Please design the shaft of a helicopter's tail rotor. It turns at 4,940 rpm and passes up to 1.9 kW.

Measure from the belt's middle, positive toward the rotor. Two sealed 688 bearings (8 x 16 x 5) sit at 11 to 16 and at -19 to -24. The belt pulley, bore 8, lies between them, with an M4 set screw at -13.5. The belt pulls about 510 N across the shaft. The rotor hub has a 10 mm bore from 60 to 84. Between hub and bearing, a pitch slider on PTFE-lined bushes of 10 mm bore moves to and fro all through the flight, from 18 to 59 at its extremes.

The rotor pushes with up to 50 N toward the belt. If the hub comes loose the aircraft is lost. Rain and dust reach the slider. 40 a year.

The bearings want 8 mm and the hub and slider 10 mm, so the shaft has two diameters, 108 mm long in all. The step between them is at 16, against the bearing on the rotor's side, and takes the 50 N thrust.

Across the bearings' 35 mm, 510 N of belt pull makes 4.2 N m: 84 MPa in bending at 8 mm. The 3.7 N m of torque adds 37 MPa in shear. 42CrMo4 carries that with room for shock. It is turned and ground.

The slider's bushes would wear a soft shaft, and rain would pit it. I grind that length to 9.96 mm, and 15 µm of hard chrome brings it to 9.99.

A reamed 3 mm cross hole at 64 pins the hub. Torque loads the pin with 370 N at each side, or 52 MPa, and nothing depends on friction. A flat 0.5 mm deep takes the pulley's set screw, and an M4 thread in the far end takes a screw and washer that keep the other bearing on.

The set screw is too weak to drive the rotor alone. An M4 holds about 1.6 kN, or 6.4 N m on an 8 mm shaft: 1.7 times the torque, where a varying load asks for at least 4. If it slips, the tail rotor loses its drive. So a second reamed 3 mm cross hole, at -12 and square to the set screw, takes a pin pressed through the pulley's hub. That pin carries 460 N at each side, or 65 MPa. The belt bends the shaft by 1.9 N m there, which makes 105 MPa beside the hole and about double at its edge; 42CrMo4 bears that too. I ask the pulley's designer for a 2.98 mm hole right through the hub, to match, and for a 3 x 16 pin, which goes in after the shaft.

The journals are 7.99 mm, so that the shaft slides in. But the belt pulls one way while the shaft turns, so the bearings' inner rings would creep on it and wear it. So both are bonded on with retaining compound: a film of it goes into the far bearing's bore, and another on the journal beside the step, just before the shaft is pushed home. Whoever presses the shaft out again fits new bearings.

A grinding wheel can't leave the step's inner corner sharp, and the bearing might not seat against a rounded one. So a groove runs round the journal at the step, 1 mm wide and 0.25 mm deep, with 0.2 mm corners. Torque makes 45 MPa there.

The model, in CadQuery:

```python
"""Tail shaft. Its rotor end stands on z = 0, and the belt's middle is at z = 84. The constants count from the belt's middle, negative toward the rotor."""

import cadquery as cq

PITCH = {3: 0.5, 4: 0.7, 5: 0.8, 6: 1, 8: 1.25, 10: 1}  # ISO metric coarse, except M10 x 1
BEARINGS = {"6005": (25, 47, 12), "6001": (12, 28, 8), "6901": (12, 24, 6), "6800": (10, 19, 5), "6802": (15, 24, 5),
            "6808": (40, 52, 7), "6903": (17, 30, 7), "688": (8, 16, 5), "MR148": (8, 14, 4), "MR95": (5, 9, 3)}  # bore, outside, width
REAMED = 0.03
SLIP = 0.01
RELIEF_DEEP, RELIEF_W, RELIEF_R = 0.25, 1, 0.2  # groove at the step, for the grinding wheel: depth, width, corners
PULLEY_FLANGE, PULLEY_HUB = 1.5, 8
TAIL_BELT_W = 15
CASE_RIGHT = -16
CASE_LEFT = 24
TAIL_SHAFT_D = 9.96
TAIL_SHAFT_END = -84
TAIL_PIN_Y = -64
PULLEY_PIN_Y = 12  # clear of the thread in the shaft's end

edge = 0.3
journal_d = BEARINGS["688"][0] - SLIP
flat = TAIL_BELT_W / 2 + 0.5 + PULLEY_FLANGE + PULLEY_HUB / 2 - TAIL_SHAFT_END
step, floor = CASE_RIGHT - TAIL_SHAFT_END, journal_d / 2 - RELIEF_DEEP

# The journal slides into its bearings, and their inner rings are bonded on it.
shaft = (
    cq.Workplane("XY")
    .circle(TAIL_SHAFT_D / 2)
    .extrude(step)
    .edges("%CIRCLE")
    .chamfer(edge)
    .faces(">Z")
    .workplane()
    .circle(journal_d / 2)
    .extrude(CASE_LEFT - CASE_RIGHT)
    .faces(">Z")
    .edges()
    .chamfer(edge)
)

# Blind thread, drilled three pitches deeper.
shaft = shaft.faces(">Z").workplane().hole(4 - PITCH[4], 7 + 3 * PITCH[4])
shaft = shaft.faces(">Z").workplane().hole(4, 7)

pins = (
    cq.Workplane("XZ")
    .pushPoints([(0, y - TAIL_SHAFT_END) for y in (TAIL_PIN_Y, PULLEY_PIN_Y)])
    .circle((3 + REAMED) / 2)
    .extrude(10, both=True)
)
screw_flat = cq.Workplane("XY").box(1.5, 8, 7).translate((4.25, 0, flat))
relief = (
    cq.Workplane("XZ")
    .moveTo(5, step)
    .lineTo(floor + RELIEF_R, step)
    .tangentArcPoint((floor, step + RELIEF_R), relative=False)
    .lineTo(floor, step + RELIEF_W - RELIEF_R)
    .tangentArcPoint((floor + RELIEF_R, step + RELIEF_W), relative=False)
    .lineTo(5, step + RELIEF_W)
    .close()
    .revolve(360, (0, 0, 0), (0, 1, 0))
)

result = shaft.cut(pins).cut(screw_flat).cut(relief)
```
